A small DC motor in a walking toy drives its gear train through this pinion. 100,000 are needed a year. Distances run along the shaft from the motor's front face.
- Motor shaft: 2.0 mm across, plain, 9 mm long; the motor's boss takes the first 1.6 mm.
- It drives an acetal crown gear with 24 straight-sided teeth, module 0.5, three times slower than the motor.
- The crown's teeth lie from 4.5 to 5.6 mm. Their tips are 1.7 mm from the shaft's axis and the floor between them 2.75 mm.
- Speed is about 7,200 rpm; torque reaches 2.3 N mm at stall.
- It must stay on the shaft without a key or adhesive, and run quietly.

Three to one against 24 teeth means 8 teeth, and with so few the root is the problem. At standard proportions only 0.4 mm would be left between root and bore. I shift the profile outward by 0.45 module, which puts the root at 1.6 mm radius and leaves 0.62 mm. At full height the shifted teeth would run to a point, so I cut the addendum to 0.75 module. The tips then lie at 2.6 mm radius with a land of 0.2 mm, and clear the crown's floor by 0.15.

The bore is 1.96 mm. Pressing it on stretches the plastic by 2 %, which nylon stands in so thin a wall, and nylon runs quietly on acetal. The mesh uses only 1.1 mm of the length. I make the pinion 4.5 mm long for grip on the shaft. It is injection moulded, and its straight teeth draw out along the axis.

The model, in build123d:

```python
"""Motor pinion. z runs along the shaft toward the motor; z = 0 is the pinion's far end, 7.2 mm from the motor's front face."""

from math import acos, cos, pi, radians, sin, tan
from build123d import *

SIDES = (1, -1)  # the two flanks of a tooth
RIB_DRAFT = 0.6
MOTOR_SHAFT_D = 2
MODULE = 0.5
SHIFT = 0.35
BACKLASH = 0.06
MOTOR_TEETH = 8
MOTOR_PINION_L = 4.5


def level(axis, at):
    return {"x": Plane.YZ.offset(at), "y": Plane.XZ.offset(-at), "z": Plane.XY.offset(at)}[axis]


def post(u, v, d, start, end, draft=RIB_DRAFT, axis="y"):
    """A round boss or core pin, d across at start."""
    foot, length = level(axis, start), abs(end - start)
    way = (level(axis, end).origin - foot.origin).normalized()
    foot = Plane(foot.from_local_coords((u, v)), x_dir=foot.x_dir * 0.6 + foot.y_dir * 0.8, z_dir=way)
    return Solid.make_cone(d / 2, d / 2 - length * tan(radians(draft)), length, foot) if draft else Solid.make_cylinder(d / 2, length, foot)


def spur(module, teeth, shift, low, high, addendum=1.0):
    """Involute teeth between two levels, one of them on +x."""
    pitch, alpha = module * teeth / 2, radians(20)
    base, root, tip = pitch * cos(alpha), pitch + module * (shift - 1.25), pitch + module * (shift + addendum)
    involute = lambda angle: tan(angle) - angle
    half = lambda r: (module * (pi / 2 + 2 * shift * tan(alpha)) - BACKLASH) / (2 * pitch) + involute(alpha) - involute(acos(min(base / r, 1)))
    start = max(base, root)
    with BuildPart() as gear:
        with BuildSketch(Plane.XY.offset(low)):
            edges = []
            for k in range(teeth):
                at = lambda r, s, n=k: (r * cos(2 * pi * n / teeth + s * half(r)), r * sin(2 * pi * n / teeth + s * half(r)))
                for s in SIDES:
                    edges.append(Edge.make_three_point_arc(at(start, s), at(0.6 * start + 0.4 * tip, s), at(tip, s)))
                    edges += [Edge.make_line(at(root, s), at(start, s))] if root < start else []
                edges += [Edge.make_line(at(tip, -1), at(tip, 1)), Edge.make_line(at(root, 1), at(root, -1, k + 1))]
            make_face(edges)
        extrude(amount=high - low)
    return gear.part


with BuildPart() as pinion:
    add(spur(MODULE, MOTOR_TEETH, SHIFT + 0.1, 0, MOTOR_PINION_L, 0.75))
    add(post(0, 0, MOTOR_SHAFT_D - 0.04, 0, MOTOR_PINION_L, 0, "z"), mode=Mode.SUBTRACT)

result = pinion.part
```
